- Outlet of a robot glue gun, and the part that crews change most often.
- Datum: the front face of the nozzle tube, 20 mm in diameter. The glue must leave 31 mm ahead of it.
- A union nut presses the tip onto that face. Its hole is 13 mm, its thread M20x1, and its pressing face lies 3 mm ahead of the datum.
- Behind the face the valve seat offers a smooth 9 mm bore, from 0.3 to 6.8 mm deep. The glue must be sealed there, so that the threads stay dry.
- Glue: thick, 50 to 60 °C, up to 315 bar if the outlet blocks.
- Bead: 1.4 to 2 mm.
- Knocks of 200 N sideways at the outlet.
- 400 a year, and spares.

A part that gets hit and thrown away should be simple, so it is one turned piece with no thread of its own. I use copper: it is soft, so the rim dents before a steel workpiece suffers.

The nose tapers from 12.6 mm to 4 mm over 20 mm, to get into corners. A 200 N knock gives at most about 50 MPa, 5 mm behind the outlet, where the 3 mm bore begins. Drawn copper bears that.

The orifice is 1.6 mm, inside the bead limits, and under 5 mm long. Behind it the bore opens to 3 mm, so the thick glue is throttled mostly over that short length.

An 18 mm flange, 3 mm thick, is clamped between nut and tube. The 8.96 mm spigot behind it carries an O-ring in a groove and ends 0.3 mm short of the seat's floor, so the flange always closes first.

The part in CadQuery (millimetres):

```python
"""Tip. The outlet is at z = 0 and z runs rearward; the tube's front face, the datum, is at z = 31."""

import math
import cadquery as cq

GROOVE_W = 2
GROOVE_DEPTH = 1.2
SLIP = 0.04  # off the shaft in a sliding fit
LEAD_IN, DRILL_POINT = 0.5, 140
BODY = 65
TIP_D, CONE_L, COLLAR_D, TIP_SHOWN, ORIFICE_D = 4, 20, 12.6, 23, 1.6
FLANGE_D = 18
FLANGE_L = 3
TIP_SPIGOT_D = 9
TIP_SPIGOT_L = 6.5
TIP_BORE = 3
ORIFICE_L = 5
NUT_WALL = 5
TIP_L = TIP_SHOWN + NUT_WALL + FLANGE_L + TIP_SPIGOT_L
TIP_GROOVE = TIP_L - 3


def groove(z, root_d, width=GROOVE_W):
    """A groove round a turned piece."""
    return cq.Workplane("XY", origin=(0, 0, z - width / 2)).circle(BODY).circle(root_d / 2).extrude(width)


def shaft_r(d):
    return (d - SLIP) / 2


def ring_root(bore):
    """The groove's root diameter for an O-ring that seals in that bore."""
    return bore - 2 * GROOVE_DEPTH


FLANGE_Z = TIP_SHOWN + NUT_WALL
TIP_FRONT = [(TIP_D / 2 - 0.3, 0), (TIP_D / 2, 0.3), (COLLAR_D / 2, CONE_L), (COLLAR_D / 2, FLANGE_Z), (FLANGE_D / 2, FLANGE_Z)]
TIP_REAR = [(FLANGE_D / 2, FLANGE_Z + FLANGE_L), (shaft_r(TIP_SPIGOT_D), FLANGE_Z + FLANGE_L), (shaft_r(TIP_SPIGOT_D), TIP_L - LEAD_IN), (shaft_r(TIP_SPIGOT_D) - LEAD_IN, TIP_L)]
TIP_PASSAGE = [(TIP_BORE / 2, TIP_L), (TIP_BORE / 2, ORIFICE_L),
               (ORIFICE_D / 2, ORIFICE_L - (TIP_BORE - ORIFICE_D) / 2 / math.tan(math.radians(DRILL_POINT / 2))), (ORIFICE_D / 2, 0)]

# The nut clamps its flange on the tube's end, and its spigot seals in the seat's mouth, so that the threads stay dry
result = (
    cq.Workplane("XZ")
    .polyline([*TIP_FRONT, *TIP_REAR, *TIP_PASSAGE])
    .close()
    .revolve(360, (0, 0, 0), (0, 1, 0))
    .cut(groove(TIP_GROOVE, ring_root(TIP_SPIGOT_D)))
)
```
